Fingers and loose jumper wires must stay out of a spur gear that turns at 5,300 rpm in a model car. This is the left half of its cover.

The datum is the gear's axis at its rear face, with forward, left and up positive. The gear is 39.6 mm across and 6 mm thick. Behind it is a 15 mm gearbox snout, in front an 11 mm cup; both are already in place when the cover is lowered from above. Two posts stand 27 and 34 mm to the left, 2.75 mm forward, their tops 10.5 mm below the axis, with 2.3 mm pilot holes. A brace passes 24 mm above the axis. The tub's floor lies 22 mm below the axis and closes the space from beneath only.

The right half meets this one at the axis. Its outer faces lie at -3.0 and +8.5 mm. It is drawn out to the right for service and must be kept in line by this half. Indoor use, 12 a year.

It carries no load beyond a stray finger, so a thin shell will do. At twelve a year I print it in nylon powder, which needs no draft and no mould.

The wall is 1.6 mm and stands 1 mm off the gear's teeth. Its top comes to 22.4 mm above the axis, 1.6 mm under the brace. Round the snout and the cup the end walls have openings with 1 mm of room, and these are open downward so that the cover drops over the shaft. Below the axis they are 1.6 mm wider on each side, to take a wall that stands on the tub's floor. A foot 2.5 mm thick takes two screws into the posts.

At the parting, two cheeks reach past the axis, 4 mm at the rear and 7 mm in front, outside the other half's walls with 0.2 mm of play. They keep that half in line fore and aft, yet let it slide out sideways without touching this half's screws.

Alone, the cover does not keep fingers and wires out. It ends 10.5 mm below the axis, the gear hangs 9.3 mm lower, and the 11.5 mm from the cover's edge to the tub's floor is open. I ask the tub's designer for a wall 1.6 mm thick and 11 mm high on its floor, right round under the hood walls of both halves. Without that wall the gear is not guarded, so this half must not be made before the tub has it. Under the snout and the cup it must rise to fill the openings, 0.3 mm inside their edges and hollowed to 1 mm clear of snout and cup; a straight top would leave corners that a 1.4 mm jumper wire fits through.

This is why the openings widen below the axis. With straight sides the hollowed wall would run out to feather edges, which don't print; now it is still 1.3 mm wide at its tips. I ask the right half's designer to widen its rear opening by the same 1.6 mm.

One more hole lies in front, to the right of the cup. The right half is cut away there up to 6.5 mm above the axis, to pass the motor's pinion, and 2.8 mm stays open between the cup and the motor's mount. There the tub's wall must rise to 6 mm above the axis, from 6.5 to 12 mm to the right of it. With a front cheek like the rear one, a 3 mm wire would still fit through the corner between that wall and the cup. So the front cheek reaches 7 mm past the axis, 1.3 mm short of the mount, and comes down to 2 mm above the axis, 1 mm clear of the cup. Its tip is 0.8 mm wide there; at the axis it would be only 0.5 mm.

The model, in CadQuery:

```python
"""Spur cover. Two cheeks lap the other half and keep it in line.

Drawn in the car's coordinates, x forward, y left, z up: the gear's axis at its rear face lies at (-98.5, 0, 48).
"""

import math
import cadquery as cq

TYRE_D = 96
AXLE_Z = TYRE_D / 2
CLEAR = 3.2
PLAY = 0.2
TUB_Z = 23
TUB_H = 14
TUB_HALF = 64
SPUR_MODULE = 0.6
PINION_TEETH = 17
SPUR_TEETH = 64
SNOUT_D = 15
WHEEL_HUB_D = 11
SPUR_RECESS_D = SNOUT_D + 2
BRACE_W = 24
BRACE_Z = AXLE_Z + BRACE_W
MOTOR_Y = -SPUR_MODULE * (PINION_TEETH + SPUR_TEETH) / 2
COVER_X, COVER_T, COVER_FEET, COVER_FOOT_T = (-101.5, -90), 1.6, (-39, 27, 34), 2.5  # one screw for the motor's half, two for the spur's


def block(xs, ys, zs):
    """A box between three pairs of planes."""
    size = (abs(b - a) for a, b in (xs, ys, zs))
    return cq.Workplane("XY").box(*size).translate((sum(xs) / 2, sum(ys) / 2, sum(zs) / 2))


def shaft_rod(xs, d):
    """A cylinder on the gear's axis."""
    return cq.Workplane("YZ", origin=(xs[0], 0, AXLE_Z)).circle(d / 2).extrude(xs[1] - xs[0])


def both(half):
    return -half, half


SPUR_TIP, PINION_TIP = (SPUR_MODULE * (teeth / 2 + 1) for teeth in (SPUR_TEETH, PINION_TEETH))
COVER_MID, COVER_Z = sum(COVER_X) / 2, TUB_Z + TUB_H + 0.5  # the gear cover slides out over the tub's wall


def cover_hood(grow, rear, front):
    """Two arcs over the gears, the tapering web between them and straight walls below."""
    ra, rb = SPUR_TIP + 1 + grow, PINION_TIP + 2.5 + grow
    lean = math.acos((ra - rb) / -MOTOR_Y)
    y, z = -math.cos(lean), math.sin(lean)
    return (
        cq.Workplane("YZ", origin=(rear, 0, 0))
        .moveTo(ra, COVER_Z)
        .lineTo(ra, AXLE_Z)
        .threePointArc((0, AXLE_Z + ra), (ra * y, AXLE_Z + ra * z))
        .lineTo(MOTOR_Y + rb * y, AXLE_Z + rb * z)
        .tangentArcPoint((MOTOR_Y - rb, AXLE_Z), relative=False)
        .lineTo(MOTOR_Y - rb, COVER_Z)
        .close()
        .extrude(front - rear)
    )


def cover_half(side):
    """The hood over the gears is parted above the shaft: 1 is its left half, -1 the motor's."""
    (rear, front), cup = COVER_X, WHEEL_HUB_D / 2 + 1
    half = (
        cover_hood(COVER_T, rear, front)
        .union(block(COVER_X, (min(COVER_FEET) - 3.5, max(COVER_FEET) + 3.5), (COVER_Z, COVER_Z + COVER_FOOT_T)))
        .cut(cover_hood(0, rear + COVER_T, front - COVER_T))
        .intersect(block(COVER_X, (side * PLAY / 2, side * TUB_HALF), (COVER_Z, BRACE_Z)))
    )
    for xs, radius in (((rear, COVER_MID), SPUR_RECESS_D / 2), ((COVER_MID, front), cup)):  # open downward round the snout and the cup
        half = half.cut(block(xs, both(radius + COVER_T), (COVER_Z, AXLE_Z)))  # wider than the room above, for the tub's wall
        half = half.cut(shaft_rod(xs, 2 * radius))
    holes = (
        cq.Workplane("XY", origin=(COVER_MID, 0, COVER_Z))
        .pushPoints([(0, y) for y in COVER_FEET])
        .circle(CLEAR / 2)
        .extrude(COVER_FOOT_T)
    )
    return half.cut(holes)


cup, top = WHEEL_HUB_D / 2 + 1, AXLE_Z + SPUR_TIP + 1
part = cover_half(1)
for x, way, lap, low in zip(COVER_X, (-1, 1), (4, 7), (AXLE_Z + 10, AXLE_Z + 2)):  # the front cheek also closes the corner beside the cup
    part = part.union(block((x, x + way * (PLAY + COVER_T)), (PLAY / 2, lap), (low, top)))
    part = part.union(block((x + way * PLAY, x + way * (PLAY + COVER_T)), both(lap), (low, top)))
part = part.cut(shaft_rod((COVER_X[1], COVER_X[1] + PLAY + COVER_T), 2 * cup))

result = part
```
